A screw sets the blade tension of a band saw: its nut rises and squeezes a die spring. Design that nut. The datum is the point where the screw's axis meets the spring's lower end.

1. The screw is M12 x 1.75 and stands 42.3 mm in front of a flat frame wall. The nut moves 23 mm along it and must not turn with it.
2. The spring is 32 mm outside and 16.6 mm inside, and presses with up to 3.2 kN.
3. A 16 mm sleeve inside the spring limits its squeeze. The sleeve's lowest 5 mm are held in the nut.
4. The nut moves a tension pointer by an M4 shoulder screw, 20.2 mm to the left of the axis, seen from the front, and 14 mm below the datum. The screw's seat is 14.9 mm in front of the axis.
5. The nut runs between two strips 72 mm apart.
6. Yearly quantity: 3,000.

The nut has to be kept from turning, and the frame wall behind it can do that. So it is a plain block, 50 mm wide, 57 mm deep and 20 mm high, whose heel reaches back to 0.3 mm from the wall. It can twist by only atan(0.3 / 25) = 0.7 degrees before a corner touches, and needs no guide of its own.

Such a block is quickly sawn from bright flat bar in S235, then drilled and tapped.

- **Thread:** 15 mm of M12 remain under the sleeve's seat. At 3.2 kN they shear with about 3,200 / (π x 10.9 x 15 / 2) = 12 MPa.
- **Sleeve:** a 16 mm counterbore, 5 mm deep, holds it by a press fit and centres the spring round the screw.
- **Pointer:** the front face lies in the plane of the shoulder screw's seat, and the M4 thread for it is 8 mm deep.

The model, in build123d:

```python
"""Tension nut. Its heel runs on the back wall, so that it can't turn.
The brief's datum lies at (0, 93, -85.8); z points up, y to the front, and x to the left as seen from the front."""

from math import cos, radians, sin, tan
from build123d import *

UP = (0, 0, 1)
DOWN = (0, 0, -1)
RIGHT = (1, 0, 0)
REAR = (0, -1, 0)
ADD = Mode.ADD
CUT = Mode.SUBTRACT
WALL_T = 2.66
LINK_T = 1.9
PITCH = {3: 0.5, 4: 0.7, 5: 0.8, 6: 1, 8: 1.25, 10: 1.5, 12: 1.75, 16: 2}
BACK_Y = 48
INSIDE_Y = BACK_Y + WALL_T
ROD_Y = 93
ROD_D = 12
WAY_PLAY = 0.3
WAY_BACK = INSIDE_Y + WAY_PLAY
SPRING_FREE = 51
SPRING_SQUEEZE = 6.2
SEAT_W = -41
SPRING_L = SPRING_FREE - SPRING_SQUEEZE
NUT_H = 20
NUT_HALF = 25
STOP_D = 16
STOP_SUNK = 5
NUT_W = SEAT_W - SPRING_L - NUT_H
POINTER_AT = (47, -108)
POINTER_ANGLE = -17
POINTER_ARM = 28
POINTER_THREAD = 8
LINK_Y = 106
LINK_FRONT = LINK_Y + LINK_T
POINTER_PIN = (POINTER_AT[0] - POINTER_ARM * cos(radians(POINTER_ANGLE)), POINTER_AT[1] - POINTER_ARM * sin(radians(POINTER_ANGLE)))


def at(point, way=UP, turn=0):
    """A place whose z points the given way; its y stays upright, unless it is turned."""
    across = Vector(UP).cross(Vector(way))
    return Location(Plane(point, across if across.length else RIGHT, way)) * Rot(0, 0, turn)


def block(x0, x1, y0, y1, z0, z1, mode=ADD):
    with Locations((x0, y0, z0)):
        Box(x1 - x0, y1 - y0, z1 - z0, align=Align.MIN, mode=mode)


def boss(d, length, places, way=UP, mode=ADD):
    with Locations(*[at(p, way) for p in places]):
        Cylinder(d / 2, length, align=(Align.CENTER, Align.CENTER, Align.MIN), mode=mode)


def drill(d, depth, places, way=UP):
    boss(d, depth, places, way, CUT)


def blind(d, depth, places, way=UP):
    """Holes that end in the drill's point."""
    drill(d, depth, places, way)
    with Locations(*[at(p, way) * Pos(0, 0, depth) for p in places]):
        Cone(d / 2, 0, d / 2 / tan(radians(70)), align=(Align.CENTER, Align.CENTER, Align.MIN), mode=CUT)


def core_hole(d, depth):
    """Drill and its depth under a blind thread."""
    return round(d - PITCH[d] + 0.01, 1), depth + 3 * PITCH[d]


def tap(d, depth, places, way=UP):
    """Blind threads."""
    drill(d, depth, places, way)
    blind(*core_hole(d, depth), places, way)


with BuildPart() as part:
    block(-NUT_HALF, NUT_HALF, WAY_BACK, LINK_FRONT, NUT_W, NUT_W + NUT_H)
    drill(ROD_D, NUT_H, [(0, ROD_Y, NUT_W)])
    drill(STOP_D, STOP_SUNK, [(0, ROD_Y, NUT_W + NUT_H)], DOWN)
    tap(4, POINTER_THREAD, [(POINTER_PIN[0], LINK_FRONT, POINTER_PIN[1])], REAR)

result = part.part
```
